On top of a delivery robot sits a domed cover that sheds spills and that people take hold of to push the robot, with up to 90 N. Take x sideways, y back and z up from the floor. A neck below it, 288 mm wide and 316 mm deep, has bonding pads that can be made to suit the cover's inside. A 60 mm wide camera looks forward from y −152, z 956, and must see from level to 54° upward. Six microphones listen upward from z 990, on a 29 mm radius about the centre at 60° steps, one of them at x 29. Radio antennas lie underneath and need a cover that lets them through. The face is painted and seen from above. 100 a year.

Antennas rule out metal, and a shallow dome without undercuts suits thermoforming, so the cap is ABS. A hollow tool makes the outside the exact face, which is the one that guests see. A 3.5 mm sheet leaves a wall of about 3 mm.

The plan is a softened rectangle, 318 × 342 mm, overhanging the neck by 13 to 15 mm. That gives fingers an edge and throws drips clear. Trimming alone would leave that edge sharp: at the sides and back its lower corner, where fingers hook under, would come to about 50°, too keen for a hand at 90 N. So both corners of the edge are rounded to a 1 mm radius all round, before the cap is painted. The top reaches z 1003, which leaves room over the microphones.

At the sides and back the rim hangs at z 955. There it would hide the camera's upward view, so at the front it rises by 30 mm to z 985, in a smooth arch. With the underside near z 982 and the edge 19 mm ahead of the camera, the view opens to about 54°, and the edge's rounding adds about 1°.

Six 2 mm holes over the microphones let sound in and are small enough to pass unnoticed. Left open, they wouldn't keep spills out: the top falls by less than 0.4 mm from its middle to the holes, so liquid stands over them and could run down to the microphones. So a waterproof acoustic membrane closes each hole from below. It is a disc 6 mm across and at most 0.3 mm thick, to fit within the glue under the cap, and its adhesive ring leaves the whole 2 mm free for sound. It is stuck on after painting, since paint would clog it, and before the cap is bonded to the neck. A drop that stays in a hole dulls that microphone until it dries.

The part in build123d (millimetres):

```python
"""Cap."""

import math
from functools import cache
from build123d import *

Z = Vector(0, 0, 1)
CUT, KEEP = Mode.SUBTRACT, Mode.INTERSECT
BROW_Z = 920
CAP_PLAN, CAP_FULLNESS, CAP_TOP, CAP_RIM, CAP_T = (159, 171), 2.9, 1003, 955, 3
CAP_ARCH, CAP_ARCH_X, CAP_ARCH_Y = 30, (128, 58), (-30, -140)  # the rim lifts by this much, between these places
CAP_EDGE_R = 1  # on both corners of the trimmed rim, which hands take hold of
MIC_Z = 990
MIC_R = 29
MIC_PORT = 2
MICS = [(MIC_R * math.cos(math.radians(a)), MIC_R * math.sin(math.radians(a))) for a in range(0, 360, 60)]


def at(x, y, z, way=Z):
    """A place whose z axis points along way."""
    return Plane((x, y, z), z_dir=way).location


def level(points, z, way=Z):
    return [at(x, y, z, way) for x, y in points]


def rounds(places, d, z0, z1, mode=Mode.ADD):
    """A cylinder from z0 to z1 along each place's z axis."""
    add([Solid.make_cylinder(d / 2, z1 - z0, Plane(p * Pos(0, 0, z0))) for p in places], mode=mode)


TURNS = [math.radians(90 + 7.5 * k) for k in range(48)]


def oval(a, b, turn, n):
    c, s = math.cos(turn), math.sin(turn)
    return Vector(a * c, b * s) / (abs(c) ** n + abs(s) ** n) ** (1 / n)


def loop(points):
    return Face(Wire(Edge.make_spline(points, periodic=True, parameters=list(range(len(points) + 1)))))


def ease(v, start, end):
    t = min(max((v - start) / (end - start), 0), 1)
    return t * t * (3 - 2 * t)


def cap_height(x, y, inset=0):
    """The height of the cap's top, or of the face that lies inset under it."""

    def top(x, y):
        rim = CAP_RIM + CAP_ARCH * ease(abs(x), *CAP_ARCH_X) * ease(y, *CAP_ARCH_Y)
        return CAP_TOP - (CAP_TOP - rim) * (abs(x / CAP_PLAN[0]) ** CAP_FULLNESS + abs(y / CAP_PLAN[1]) ** CAP_FULLNESS)

    return top(x, y) - inset * math.hypot(1, top(x + 0.5, y) - top(x - 0.5, y), top(x, y + 0.5) - top(x, y - 0.5))


def cap_plan(grow=0):
    return loop([oval(CAP_PLAN[0] + grow, CAP_PLAN[1] + grow, t, CAP_FULLNESS) for t in TURNS])


@cache
def dome(inset=0):
    """All that lies under the cap's top, or inset under it."""
    sections = []
    for y in range(-192, 193, 16):
        crown = Edge.make_spline([Vector(x, y, cap_height(x, y, inset)) for x in range(-180, 181, 12)], parameters=list(range(31)))
        sections.append(Face(Wire([crown, *Wire.make_polygon([crown @ 1, (180, y, 800), (-180, y, 800), crown @ 0], close=False).edges()])))
    with BuildPart() as p:
        loft(sections)
    return p.part


with BuildPart() as p:
    extrude(Pos(0, 0, BROW_Z) * cap_plan(), 100, dir=Z)
    add(dome(), mode=KEEP)
    add(dome(CAP_T), mode=CUT)
    rounds(level(MICS, MIC_Z), MIC_PORT, 0, 20, CUT)  # for the microphones; a waterproof membrane closes each from below
    fillet([edge for edge in p.edges() if edge.length > 20], CAP_EDGE_R)  # only the rim's edges are that long

result = p.part
```
